A small upright gearbox turns each side brush of a robot vacuum cleaner at 140 rpm with 0.03 N m, at most 0.1. Design its lower housing; 120,000 a year.

Datum: brush axis, x toward the motor, z up from the floor. The housing stands on a chassis pad at z 16.4, with a 12.2 hole down to z 12 for the brush shaft. A lid closes it at z 30, carries the motor at x 42 and is screwed to two chassis posts, which holds the housing down.

The output gear, tip radius 11.4, has its lower face at z 19.4. Its shaft, 7.15 across at the gear and 7.0 at z 12, runs down through the hole and needs its lower bearing here. The upper one is in the lid, a 2.5 journal in a 2.7 hole from z 30 to 32. Two more gears of that radius turn on 2 mm pins at x 14 and 28, each in one piece with a pinion below it. The pins start at z 17.4, the pinions' lower faces are at z 19.4 and 22.8, and the large gears' at z 22.8 and 26.2. Allow 0.15 of end play. Hair and grit are just below; a felt washer, 15 across and 1 thick, lies round the shaft between the brush and z 12.

The housing is moulded in PC-ABS, which is stiff and tough enough to keep the gear centres. An oblong room of 12.2 mm radius runs from the brush axis to the motor and clears the gear tips by at least 0.7 mm. Walls are about 1.8 mm and the floor 1.6.

The shaft turns slowly: 140 rpm on 7.15 mm is 0.05 m/s. A plain bore of about 7.25 mm is therefore enough, and no bearing is bought. It runs from z 19.25 down to z 12, through a 12 mm spigot that also centres the box in the chassis hole. Bore and shaft taper alike, with 0.2 mm of play. When bristles catch, this length alone would let the shaft lean 1.6 degrees; the lid's bearing holds it to about 0.6. The spigot ends level with the chassis, so that the felt washer covers the bore's mouth against hair and grit.

Two posts hold the pins in blind holes and end 0.15 mm under their pinions. Screw bosses for the lid stand at (7, ±13), half outside the wall, where they miss the gears.

The part in CadQuery (millimetres):

```python
"""Side case."""

import math
import cadquery as cq


def pair(*points):
    """Each point on the left, then on the right."""
    return [(x, side * y) for x, y in points for side in (1, -1)]


WALL = 2
DRAFT = 0.6
COVE = WALL / 2
SMALL_BOSS = 5
SMALL_PILOT = 1.75
FLOOR_Z = 12
GEAR_STEP = 3.4
GEAR_PIN = 2
END_PLAY = 0.15
FINE_PINION = (0.5, 12)
SIDE_WHEEL = (0.5, 44)


def centres(pinion, wheel):
    return pinion[0] * (pinion[1] + wheel[1]) / 2


SIDE_PITCH = centres(FINE_PINION, SIDE_WHEEL)
SIDE_Z, SIDE_GEAR_Z, SIDE_LID_Z = 16.4, 19.4, 30
SIDE_OUTLINE = [(0, 0, 12.2), (3 * SIDE_PITCH, 0, 12.2)]
SIDE_LID_SCREWS = pair((SIDE_PITCH / 2, 13))
SIDE_JOURNAL = 7.15


def drafted(outline, height, grow=0):
    """A slot round two equal circles (x, y, r), narrowing upward from z = 0."""
    (x0, y0, r), (x1, _, _) = outline
    d = 2 * (r + grow)
    return (
        cq.Workplane("XY")
        .center((x0 + x1) / 2, y0)
        .slot2D(x1 - x0 + d, d)
        .extrude(height, taper=DRAFT)
    )


def post(at, d, z0, z1, angle=DRAFT):
    high = abs(z1 - z0)
    return cq.Solid.makeCone(
        d / 2,
        d / 2 - high * math.tan(math.radians(angle)),
        high,
        cq.Vector(*at, z0),
        cq.Vector(0, 0, z1 - z0),
    )


def turned(profile, at=(0, 0)):
    """A profile (r, z) revolved about an upright axis."""
    return (
        cq.Workplane("XZ", origin=(*at, 0))
        .polyline(profile)
        .close()
        .revolve(360, (0, 0), (0, 1))
    )


def bore(at, d, z0, z1, lead=0.3):
    """A straight seat whose mouth at z0 has a lead-in chamfer."""
    way = math.copysign(lead, z1 - z0)
    return turned([(0, z0), (d / 2 + lead, z0), (d / 2, z0 + way), (d / 2, z1), (0, z1)], at)


def seat(at, d, z0, z1):
    """A moulded seat, drafted 1 : 100, that has its size 2.5 above its floor and a lead-in at z0."""
    way, floor = math.copysign(0.3, z1 - z0), d / 2 - 0.025
    mouth = floor + abs(z1 - z0) / 100
    return turned([(0, z0), (mouth + 0.3, z0), (mouth, z0 + way), (floor, z1), (0, z1)], at)


def pilot(at, d, z0, z1):
    """A cored hole for a thread-forming screw, with a lead-in at z0."""
    way = math.copysign(0.3, z1 - z0)
    return turned([(0, z0), (d / 2 + 0.3, z0), (d / 2, z0 + way), (d / 2 - abs(z1 - z0) / 100, z1), (0, z1)], at)


O = (0, 0)

floor = SIDE_Z + 1.6

# The room is drawn floor up, then turned over to hang from the rim
room = (
    drafted(SIDE_OUTLINE, SIDE_LID_Z - floor)
    .faces(">Z")
    .edges()
    .fillet(COVE)
    .rotate((0, 0, 0), (1, 0, 0), 180)
    .translate((0, 0, SIDE_LID_Z))
)

case = (
    drafted(SIDE_OUTLINE, SIDE_LID_Z - SIDE_Z, 1.8)
    .translate((0, 0, SIDE_Z))
    .union(cq.Workplane(obj=post(O, 12, SIDE_Z, FLOOR_Z)))
    .cut(room)
)

for p in SIDE_LID_SCREWS:
    case = case.union(cq.Workplane(obj=post(p, SMALL_BOSS + 0.2, SIDE_Z, SIDE_LID_Z)))
case = case.union(cq.Workplane(obj=post(O, 11, floor, SIDE_GEAR_Z - END_PLAY)))
for k in (0, 1):
    at, top = ((k + 1) * SIDE_PITCH, 0), SIDE_GEAR_Z + k * GEAR_STEP - END_PLAY
    case = case.union(cq.Workplane(obj=post(at, 4.4, floor, top)))
    case = case.cut(bore(at, GEAR_PIN + 0.03, top, SIDE_Z + 1, 0.2))

case = case.cut(seat(O, SIDE_JOURNAL + 0.1, SIDE_GEAR_Z - END_PLAY, FLOOR_Z))
for p in SIDE_LID_SCREWS:
    case = case.cut(pilot(p, SMALL_PILOT, SIDE_LID_Z, floor + 1))

result = case
```
